In the base of a robot arm, a motor beside the main axis turns a hollow reducer on that axis. This gear sits on the reducer's input.

- Pinion: 23 teeth, module 1.5, 20 degrees, 16 mm wide, on an axis 81 mm away. Its teeth reach from 1 mm behind the face of the reducer's input to 15 mm in front of it.
- Reducer input: a face 78 mm across with a 50 mm bore and six M5 threads on a 64 mm circle. Its rim centres the gear, and stands 3 mm out of the reducer's fixed case.
- A tube of 45 mm diameter passes through the middle and must not touch.
- Torque at the gear: 42 N m at peak; speed up to 1,270 rev/min, both ways, with frequent reversals.
- Play between the teeth: about 0.2 mm for the pair, as it shows at the robot's hand.
- It runs in grease in a closed case.
- Need: 400 a year.

The centre distance fixes the count: 2 x 81 / 1.5 - 23 = 85 teeth. At the 63.75 mm pitch radius, 42 N m is 660 N. Over 14 mm of face that bends a tooth with about 660 / (14 x 1.5 x 0.43) = 73 MPa, low for 16MnCr5. The constant reversals wear the flanks, so they are case-hardened.

The blank is turned and drilled, then hobbed. Hardening moves the steel, so the register is ground afterwards: 78.04 mm across and 2 mm deep, it drops over the input's rim and centres the teeth.

The 14 mm face is 2 mm narrower than the pinion, which allows 1 mm of error in height each way. Teeth are thinned by 0.1 mm, half of the pair's play.

Six M5 heads are sunk to end 0.5 mm below the face. The 50 mm bore leaves 2.5 mm round the tube.

The model, in FreeCAD:

```python
"""Centre gear."""

import math

import FreeCAD as App
import Part
from FreeCAD import Vector

LEAD = 0.5  # lead-in chamfer of seats and spigots
FIT = 0.04  # goes onto the register's diameter, so that it slips over the input's rim
CLEAR = {3: 3.4, 4: 4.5, 5: 5.5, 6: 6.6, 8: 9, 10: 11, 12: 14}
SINK = {3: 6.5, 4: 8, 5: 10, 6: 11, 8: 15, 10: 19}


def ring(pcd, count, start=0, at=(0, 0)):
    turns = [math.radians(start + 360 * k / count) for k in range(count)]
    return [(at[0] + pcd / 2 * math.cos(t), at[1] + pcd / 2 * math.sin(t)) for t in turns]


def screwed(level, m, at, depth, over):
    """Counterbored clearance holes; the heads bear on level."""
    heads = [Part.makeCylinder(SINK[m] / 2, over, Vector(x, y, level)) for x, y in at]
    holes = [Part.makeCylinder(CLEAR[m] / 2, depth + 1, Vector(x, y, level - depth)) for x, y in at]
    return heads + holes


# The reducer's input: its bore, the diameter of its end and the screws there
J1_BORE = 50
J1_END_D = 78
J1_END_BOLTS = (64, 6, 5, 0)  # pitch circle, count, thread, start angle

MODULE = 1.5
GEAR_TEETH = 85
BACKLASH = 0.1


def gear_tip_d(teeth):
    return MODULE * (teeth + 2)


def gear_outline(teeth, level):
    """Involute teeth, 20 degrees; the first lies on x."""
    pitch, pressure = MODULE * teeth / 2, math.radians(20)
    base, root, tip = pitch * math.cos(pressure), pitch - 1.25 * MODULE, pitch + MODULE

    def half(r):
        roll = math.acos(min(base / r, 1))
        return (math.pi * MODULE / 2 - BACKLASH) / (2 * pitch) + math.tan(pressure) - pressure - math.tan(roll) + roll

    def at(r, t):
        return Vector(r * math.cos(t), r * math.sin(t), level)

    radii, edges = (root, pitch - 0.3 * MODULE, tip), []
    for k in range(teeth):
        t = math.tau * k / teeth
        edges += [
            Part.Arc(*[at(r, t - half(r)) for r in radii]).toShape(),
            Part.LineSegment(at(tip, t - half(tip)), at(tip, t + half(tip))).toShape(),
            Part.Arc(*[at(r, t + half(r)) for r in radii[::-1]]).toShape(),
            Part.LineSegment(at(root, t + half(root)), at(root, t + math.tau / teeth - half(root))).toShape(),
        ]
    return Part.Face(Part.Wire(edges))


z0, z1 = 0, 14
hub_r, hub_z = 90 / 2, -2
tip_r = gear_tip_d(GEAR_TEETH) / 2
seat_r = (J1_END_D + FIT) / 2
bore_r = J1_BORE / 2

# Turned blank; the chamfers of the teeth run on 1 mm past the tips
corners = [
    (hub_r - LEAD, hub_z),
    (hub_r, hub_z + LEAD),
    (hub_r, z0),
    (tip_r - LEAD, z0),
    (tip_r + 1, z0 + LEAD + 1),
    (tip_r + 1, z1 - LEAD - 1),
    (tip_r - LEAD, z1),
    (bore_r + LEAD, z1),
    (bore_r, z1 - LEAD),
    (bore_r, z0 + LEAD),
    (bore_r + LEAD, z0),
    (seat_r, z0),
    (seat_r, hub_z + LEAD),
    (seat_r + LEAD, hub_z),
]
points = [Vector(r, 0, z) for r, z in corners]
section = Part.Face(Part.makePolygon(points + points[:1]))
blank = section.revolve(Vector(0, 0, 0), Vector(0, 0, 1), 360)

# The hub lies inside the root circle, so the teeth can be cut over the full height
teeth = gear_outline(GEAR_TEETH, hub_z - 1).extrude(Vector(0, 0, z1 - hub_z + 2))
wheel = blank.common(teeth)

pcd, count, thread, start = J1_END_BOLTS
wheel = wheel.cut(screwed(8.5, thread, ring(pcd, count, start), 11, 6))

result = wheel
Part.show(result)
```
